Design the left rear leg of a six-legged solar toy. It swings on a pin in the body, which is the datum, and a link pushes it through a second pin 14.1 mm above. The part above the pivot leans forward, between about 12° and 40° from upright, and the foot should stay nearer to upright than that, with its sole 16 mm from the pivot. Both pins have 4.55 mm shanks, 6 mm collars and 5.2 mm barbs that catch behind an eye 4.5 mm thick. Add one more hole for the same pin somewhere below the pivot, because the leg gets used again in other robots. The foot carries about 3 N when a child leans on the toy. The volume is 100,000 a year.

A straight leg would trail its foot by as much as its top leans forward, up to 40°. I bend it by 16° below the pivot, which keeps the shin between about 4° forward and 24° back. The bend sits at the spare hole, 7 mm below the pivot, and the toe's centre is 5.3 mm further on. With the 3.95 mm radius of the toe, the sole comes out 16 mm from the pivot.

It's one ABS moulding, 7.9 mm wide and 4.5 mm thick as the barbs require, with three 4.8 mm holes. The spare hole leaves 2.2 mm of material to the pivot's. Between pivot and top pin, and in the toe, the leg is cored 3.4 mm deep from its inner face, which leaves a 1.1 mm skin and avoids sink marks outside. Since one face is cored and the outer edges are bevelled, this leg is meant for the left side only. The pins on the right would take it too, with the bend the right way, but its cores would then show outside.

The part in build123d (millimetres):

```python
"""Left rear leg."""

import functools
import math
from build123d import *

DRAFT = 1
WALL = 1.1
LEAD_IN = 0.3
SOCKET_D = 4.8
BAR_W = 7.9
BAR_T = 4.5
REAR_TOP, REAR_KNEE, REAR_TOE, REAR_BEND = 14.1, 7, 5.3, 16
BEVEL = 0.7
RELIEF = 0.3


def polar(length, angle):
    return Vector(length * math.cos(math.radians(angle)), length * math.sin(math.radians(angle)))


def bore(at, d, low, high, lead_low=LEAD_IN, lead_high=LEAD_IN):
    """A straight hole along Z with a lead-in at each open end."""
    r = d / 2
    corners = [(0, low), (r + lead_low, low), (r, low + lead_low), (r, high - lead_high), (r + lead_high, high), (0, high)]
    section = Face(Wire.make_polygon([(x, 0, z) for x, z in dict.fromkeys(corners)]))
    return Solid.revolve(section, 360, Axis.Z).moved(Location(tuple(at)[:2]))


def bar_outline(start, end, width=BAR_W):
    with BuildSketch() as outline:
        SlotCenterPoint((Vector(start) + Vector(end)) / 2, end, width)
    return outline.sketch


REAR_KNEE_AT = Vector(-REAR_KNEE, 0)
REAR_TOE_AT = REAR_KNEE_AT + polar(REAR_TOE, 180 - REAR_BEND)


@functools.cache
def make_left_rear_leg():
    """Along X from the pivot to the top pin, bent at the spare hole."""
    top = Vector(REAR_TOP, 0)
    with BuildPart() as part:
        for end, bevel in ((top, BEVEL), (REAR_TOE_AT, RELIEF)):
            with BuildPart() as limb:
                extrude(bar_outline(REAR_KNEE_AT, end), amount=BAR_T, taper=DRAFT)
                chamfer(limb.faces().sort_by(Axis.Z)[-1].edges(), bevel)
        with BuildSketch():
            with Locations(top / 2):
                RectangleRounded(REAR_TOP - SOCKET_D - 2 * WALL, BAR_W - 2 * WALL, 0.6)
            with Locations(REAR_TOE_AT):
                Circle(BAR_W / 2 - WALL - 0.15)
            with Locations(REAR_KNEE_AT):
                Circle(SOCKET_D / 2 + WALL, mode=Mode.SUBTRACT)
        extrude(amount=BAR_T - WALL, taper=DRAFT, mode=Mode.SUBTRACT)
        for at in ((0, 0), REAR_KNEE_AT, top):
            add(bore(at, SOCKET_D, 0, BAR_T), mode=Mode.SUBTRACT)
    return part.part


result = make_left_rear_leg()
```
